- Holds a 290 g battery down in a truck that lands at ten times its weight, so 28 N upward. The owner removes it by hand.
- Battery: 139 x 47 mm. A foam strip, 100 x 12 mm, goes between it and this part.
- Two posts stand 150.6 mm apart on the battery's long centreline. Each is 5.1 mm across at its shoulder and tapers upward.
- On each post a 1.5 mm cross hole takes a spring clip. Its lower edge is 3 mm above the shoulder.
- The battery's plug, 40 x 20 x 10 mm, must be parked on top, lengthwise in the middle. It must snap in and out by hand and not slide.
- Splashes and grit.
- 20,000 a year.

The posts leave exactly 3 mm between shoulder and clip, so the strap is 3 mm thick. It is a flat bar with a 5.3 mm hole at each end, about 24 mm wide in the middle, where bending is greatest, and 12 mm at the ends.

Two windows lighten it. The worst section is at their wide ends, where some 9.5 mm of width remains. The foam finds little to bear on under the windows, so the 28 N is taken as acting between them. The stress at their wide ends is then about 47 MPa, which glass-filled nylon carries.

Two jaws, 12 mm wide, grip the plug's sides. Their barbs overlap its top edges by 0.5 mm. With a root 1.2 mm thick and 11 mm of free length, snapping it in strains them by about 0.7 %. Low ribs at the plug's ends stop it sliding.

The barbs' undersides slope, rising 1 mm toward the plug's middle, so that a straight pull on the plug spreads the jaws. Square undersides would lock on their 0.5 mm, and jaws 1.7 mm thick and 1 mm shorter would each take some 40 N to bend aside. These jaws give way at about 11 N each, and with a friction of 0.3 the plug pulls out at some 25 N. These forces take the bar as rigid; the narrow strip outside each slot twists too, so they come out lower. The plug still stays put: at some 15 g it pulls with only 1.5 N at a landing.

Slots through the bar under each barb let the mould's core form the undercut, so a two-part injection mould without slides is enough.

CAD program (CadQuery, mm):

```python
"""Battery strap. The battery's plug snaps between two jaws on its back."""

import cadquery as cq

DRAFT = 1
BATTERY = (139, 47, 25)
STOP_POST = 5.5
STRAP_T = 3
PLUG = (40, 20, 10)
PLUG_JAW = 6
POST_D = 5
JAW_Y, JAW_TOP = PLUG[1] / 2 + 0.1, STRAP_T + PLUG[2] + 0.1


def core_ways(spots, length, width, top):
    """Openings through which the mould's core reaches the underside of a barb."""
    return cq.Workplane("XY").pushPoints(spots).rect(length, width).extrude(top, taper=DRAFT)


x, (length, width, _), y, top = BATTERY[0] / 2 + 0.3 + STOP_POST, PLUG, JAW_Y, JAW_TOP
jaw = [(y - 0.6, 0), (y + 1.45, 0), (y + 1.15, top + 3), (y + 0.5, top + 3), (y - 0.6, top + 1.4)]

plate = (
    cq.Sketch()
    .polygon([(-x - 6, -6), (0, -13), (x + 6, -6), (x + 6, 6), (0, 13), (-x - 6, 6), (-x - 6, -6)])
    .vertices("<Y or >Y")
    .fillet(200)
    .reset()
    .vertices("<X or >X")
    .fillet(5)
    .reset()
)
window = (
    cq.Sketch()
    .polygon([(26, -6), (58, -4), (58, 4), (26, 6), (26, -6)])
    .vertices()
    .fillet(2)
    .reset()
)

pocket = (
    cq.Workplane("XY", origin=(0, 0, STRAP_T))
    .placeSketch(window)
    .extrude(-STRAP_T, taper=DRAFT)
)
stops = (
    cq.Workplane("XY", origin=(0, 0, STRAP_T))
    .pushPoints([(side * (length / 2 + 1.2), 0) for side in (-1, 1)])
    .rect(2, 6)
    .extrude(2.5, taper=DRAFT)
)

jaw_sides = (
    cq.Workplane("XZ")
    .polyline([(-PLUG_JAW, 0), (PLUG_JAW, 0), (PLUG_JAW - 0.3, top + 3), (-PLUG_JAW + 0.3, top + 3)])
    .close()
    .extrude(width, both=True)
)
plug_jaw = (
    cq.Workplane("YZ")
    .polyline(jaw)
    .close()
    .extrude(PLUG_JAW, both=True)
    .intersect(jaw_sides)
)

# The core ends in a slope under each barb, so that a straight pull on the plug spreads the jaws.
barb_slope = (
    cq.Workplane("YZ")
    .polyline([(y + 0.6, top - 1), (y + 0.6, top + 3), (y - 1.8, top + 3)])
    .close()
    .extrude(2 * PLUG_JAW, both=True)
)
jaw_ways = (
    core_ways(
        [(0, side * (JAW_Y - 1.375)) for side in (-1, 1)], 2 * PLUG_JAW + 1, 3.25, JAW_TOP + 2
    )
    .cut(barb_slope)
    .cut(barb_slope.mirror("XZ"))
)
post_holes = (
    cq.Workplane("XY")
    .pushPoints([(-x, 0), (x, 0)])
    .circle((POST_D + 0.3) / 2)
    .extrude(STRAP_T)
)

result = (
    cq.Workplane("XY")
    .placeSketch(plate)
    .extrude(STRAP_T, taper=DRAFT)
    .cut(pocket)
    .cut(pocket.mirror("YZ"))
    .union(stops)
    .union(plug_jaw)
    .union(plug_jaw.mirror("XZ"))
    .cut(jaw_ways)
    .cut(post_holes)
)
```
